- Leads oil from a strainer in the tank up to the pump of a hydraulic shear.
- Datum: the pump's suction face, which looks down. Its port is G1 1/4, 22 mm deep.
- The strainer hangs on the pipe's lower end. Its G1 1/4 socket is 20 mm deep, and the socket's mouth must lie 230 mm below the datum to keep the strainer under the oil.
- On the way the pipe passes the tank's lid, 115 mm below the datum, through a rubber collar made for 42 mm pipe.
- Flow: 58 l/min, at slight vacuum; air must not leak in.
- The strainer weighs 0.45 kg.
- One a machine, 60 a year.

Pump and strainer stand in line, so a straight pipe is enough, with no elbow to add loss. Its length follows from the ends: 230 mm between the mouths plus 20 mm screwed into each makes 270 mm.

Standard steel tube of 42.4 mm outside diameter suits both the G1 1/4 thread and the collar. With a 4 mm wall the bore is 34.4 mm, and 58 l/min flows at about 1.0 m/s, gentle enough for a suction line. The wall also has to survive threading: about 2.3 mm remains under the thread's root.

The lathe cuts each end down to the thread's 41.91 mm over 28 mm and chamfers it by 1.5 mm for an easy start. The thread itself is 22 mm long. Both ends are the same, so the pipe cannot be fitted the wrong way round.

G threads are parallel and do not seal by themselves, and no shoulder or seal ring closes the joint at the pump, so a dry thread would let air in there. The upper thread is therefore screwed 20 mm into the port with anaerobic thread sealant, which fills the play between the threads. It needs bare, degreased metal, so the thread is left unpainted, and it has to cure before the pump runs. The lower joint lies under the oil, where no air can enter.

The model, in CadQuery:

```python
"""Suction pipe. Threaded G1 1/4 at both ends.

z = 0 is the lower end, inside the strainer's socket, and z points up; the pump's suction face lies at z = 250.
"""

import cadquery as cq

SUCTION_D = 41.91
SUCTION_L = 270
SUCTION_TUBE = 42.4
SUCTION_WALL = 4
SUCTION_THREAD = 22  # left unpainted; the upper one is fitted with anaerobic thread sealant

bore, thread, tube = SUCTION_TUBE / 2 - SUCTION_WALL, SUCTION_D / 2, SUCTION_TUBE / 2
half = [(bore, 0), (thread - 1.5, 0), (thread, 1.5), (thread, SUCTION_THREAD + 6), (tube, SUCTION_THREAD + 7)]
pipe = (
    cq.Workplane("XZ")
    .polyline(half + [(r, SUCTION_L - z) for r, z in half[::-1]])
    .close()
    .revolve(360, (0, 0, 0), (0, 1, 0))
)

result = pipe
```
